Totes on our robot's roller conveyor need a smooth wall at the front, and that wall can do more than guide. 60 a year.

Use x from the conveyor's middle and heights from the floor. The wall stands on the inner face of a steel frame whose top edge is at 722, with M4 nuts at x 0 and ±140, height 712. Eight rollers lie in slots in that frame that are open at the top. Their 16 mm journals, centred at height 691, pass under the wall, which should keep them from lifting out.

A plastic cover closes over the outside. Its opening is 552 x 232 inside with 41 mm corners, centred at height 691, and its upper screws (M4) are at x ±76 and ±228, height 792.7. A stop button's bracket hangs on M4 screws at x ±28, height 767.

The load is a 45 kg tote pressing outward as the robot brakes at 1.8 m/s².

The part is a flat plate whose edges do most of the work, so I cut it by laser from 3 mm aluminium 5052-H32 and powder coat it.

The lower edge is at 699.5 mm. The journals' tops are at 699 mm, so the rollers turn freely but can rise only 0.5 mm. Taking off this one plate then opens the slots at this end.

The plate is 549 mm wide and ends at 805.5 mm, with 39.5 mm upper corners. That follows the cover's opening with a 1.5 mm gap at the sides and top.

The braking tote pushes with 45 x 1.8 = 81 N. Even at the very top, 83.5 mm above the frame, this gives 6.8 N m on 549 x 3²/6 = 824 mm³, or 8 MPa. Held along the frame's edge, with 549 x 3³/12 = 1235 mm⁴, the plate bends outward by 81 x 83.5³/(3 x 70 000 x 1235) = 0.2 mm. So 3 mm is stiff enough without a folded edge that a tote could catch on.

The five holes for frame and bracket are 4.5 mm. The four for the cover are 5.5 mm, because a formed cover varies more in size, and its screws must find their threads before their heads draw it into line.

The screws go in from the totes' side, and in plain holes the six button heads for bracket and cover stand 2.2 mm proud, where a tote can catch. So these six holes are countersunk at 90° to 9 mm on the inner face, before the powder coat, for M4 countersunk screws to ISO 10642, whose heads end flush. The bracket's two are the deepest, at (9 - 4.5)/2 = 2.25 mm, and leave 0.75 mm of the plate below them. Such heads centre themselves and take away the cover's play, so I ask the cover's designer to have its upper threads set with this plate as the template. The three heads at height 712 lie below the rollers' tops, at 716, and can stay.

The model, in OpenSCAD:

```openscad
// Front guide.

$fn = 96;
eps = 0.01;

SIDES = [-1, 1];  // left and right
CLEAR_M4 = 4.5;  // clearance holes, ISO 273
CLEAR_M5 = 5.5;
WALL = 3;
COVER_W = 558;
COVER_H = 238;
COVER_R = 44;
COVER_Z = 691;
COVER_DRAFT = 3;
GUIDE_Y = 205;
GUIDE_T = 3;
GUIDE_LOW = 699.5;  // the guides' lower edges keep the rollers in their slots
GUIDE_GAP = 1.5;
GUIDE_W = COVER_W - 2 * (WALL + GUIDE_GAP);
GUIDE_H = COVER_H - 2 * (WALL + GUIDE_GAP);
GUIDE_R = COVER_R - (WALL + GUIDE_GAP);
GUIDE_LOW_R = 2;
COVER_SCREW_X = [-228, -76, 76, 228];
COVER_RAIL_SCREW = 14;
GUIDE_SCREWS = [for (x = [-140, 0, 140]) [x, 712]];
BRACKET_SCREWS = [for (s = SIDES) [s * 28, 767]];
SINK_D = 9;  // countersinks for M4 heads, ISO 10642

// Height of the screws of the upper cover rail
UPPER_RAIL_Z = COVER_Z + COVER_H / 2 - WALL - GUIDE_T * tan(COVER_DRAFT) - COVER_RAIL_SCREW - 0.1;
COVER_SCREWS = [for (x = COVER_SCREW_X) [x, UPPER_RAIL_Z]];

module outline() {
    hull()
        for (s = SIDES) {
            translate([s * (GUIDE_W / 2 - GUIDE_LOW_R), GUIDE_LOW + GUIDE_LOW_R])
                circle(GUIDE_LOW_R);
            translate([s * (GUIDE_W / 2 - GUIDE_R), COVER_Z + GUIDE_H / 2 - GUIDE_R])
                circle(GUIDE_R, $fn = 192);
        }
}

module holes(places, d) {
    for (p = places)
        translate(p)
            circle(d = d);
}

// 90 degrees, from the totes' side
module countersink() {
    translate([0, 0, -eps])
        cylinder(h = SINK_D / 2 + eps, r1 = SINK_D / 2 + eps, r2 = 0);
}

module guide() {
    translate([0, -GUIDE_Y, 0])
        rotate([90, 0, 0])
            difference() {
                linear_extrude(GUIDE_T)
                    difference() {
                        outline();
                        holes(COVER_SCREWS, CLEAR_M5);
                        holes(concat(GUIDE_SCREWS, BRACKET_SCREWS), CLEAR_M4);
                    }
                for (p = concat(BRACKET_SCREWS, COVER_SCREWS))
                    translate([p[0], p[1], 0])
                        countersink();
            }
}

guide();
```
